- Carries the front idler of a rubber track and moves fore and aft to tension it. Two per mower, 300 a year.
- Datum: the idler axle's centre at the normal setting.
- Guide: a fixed square sleeve, 41 × 41 mm inside, from 118 to 428 mm behind the datum.
- A screw pushes forward on the centreline, 498 mm behind the datum, against a plate fixed to this part.
- Travel: 50 mm back to fit the track, 30 mm forward as it stretches.
- The axle is 24.8 mm in diameter, crosswise, and is fixed in this part.
- Track guide horns pass round the axle at a radius of 50 mm.
- Worst load on the axle: 3,080 N backward with 2,380 N downward. Mud and water.

A square sleeve asks for a square tube: 40 × 40 × 2 mm S235 leaves 0.5 mm a side, enough for paint and some dirt. It is sawn to 523 mm, from the screw's plate to 25 mm past the axle. The front corners lie 32 mm from the axle, well inside the horns' 50 mm.

The worst section is at the sleeve's mouth with the slider 30 mm forward, 148 mm from the axle. There 2,380 N gives 352 N m; over 3,470 mm³ that is 102 MPa. The backward thrust adds 10 MPa, for 112 against a yield of 235.

At both ends of travel the tube still reaches right through the 310 mm sleeve, so the guide length never shortens. A single 25 mm cross hole takes the axle, which is welded at both walls.

The model, in CadQuery:

```python
"""Slider. y runs forward and z up; the idler axle's centre, the datum, lies at y = 618."""

import cadquery as cq

IDLER_Y = 618
AXLE_HOLE = 25
TUBE = 40
THIN_WALL = 2
SLIDER_YS = (120, IDLER_Y + 25)


def box_section(w, h, wall, ys):
    start = cq.Workplane("XZ", origin=(0, ys[1], 0))
    length = ys[1] - ys[0]
    outside = start.rect(w, h).extrude(length).edges("|Y").fillet(2 * wall)
    inside = start.rect(w - 2 * wall, h - 2 * wall).extrude(length).edges("|Y").fillet(wall)
    return outside.cut(inside)


axle_hole = cq.Workplane("YZ", origin=(0, IDLER_Y, 0)).circle(AXLE_HOLE / 2).extrude(TUBE, both=True)
slider = box_section(TUBE, TUBE, THIN_WALL, SLIDER_YS).cut(axle_hole)

result = slider
```
